Needed: the piece under the bolt that holds a track sprocket's hub on its shaft. It must press the hub home, and through it the bearings' inner rings.

- Bolt: M8, head 13 mm across flats, 15 kN of preload, screwed into the shaft's end.
- Hub: flat end face, 20 mm bore with a 0.5 mm chamfer. A 6 mm wide keyway reaches 12.8 mm from the axis.
- The shaft ends 0.5 mm below the hub's face and must not be touched.
- Room: 58 mm diameter, inside a ring of other bolt heads.
- Exposed to mud and water.
- Ten a year, two on each vehicle.

The bolt head is smaller than the hole it has to bridge, so this washer works as a plate in bending. The head presses at a mean radius of 5.4 mm and the hub supports it at about 13 mm. Across the washer that makes 15,000 / π × 7.6 = 36 N m.

At 32 mm outside, 8.5 mm bore and 6 mm thick, the stress averages about 260 MPa from bore to rim. Normalised C45 bar of this size yields at about 305. At the bore's lower edge the stress would reach about 540 MPa if the steel stayed elastic, so that edge yields a little at the first tightening. The whole section yields only at 305 × 23.5 × 6² / 4 = 65 N m, 1.8 times the load, so the washer holds. At 4 mm the average would pass 570 MPa, the whole section would yield at 29 N m and the washer would dish, so a standard thin washer won't do.

The 32 mm outside covers the keyway and leaves about 390 mm² on the hub's face, or 38 MPa. It is turned from bar from both ends, then zinc plated 12 µm thick and passivated, because blackening alone hardly keeps rust off in mud and water. The zinc narrows the bore by 0.024 mm, to 8.476 mm, which still clears the M8 bolt.

The part in FreeCAD (millimetres):

```python
"""End washer, with its sizes before zinc plating."""

import FreeCAD as App
import Part
from FreeCAD import Vector

END_WASHER = dict(bore=8.5, od=32, t=6)  # passes the end bolt's 15 kN to the hub and both inner rings
LEAD_IN = 0.5

w = END_WASHER
washer = Part.makeCylinder(w["od"] / 2, w["t"])
rims = [e for e in washer.Edges if isinstance(e.Curve, Part.Circle)]
washer = washer.makeChamfer(LEAD_IN, rims)
washer = washer.cut(Part.makeCylinder(w["bore"] / 2, w["t"], Vector(0, 0, 0)))

result = washer
Part.show(result)
```
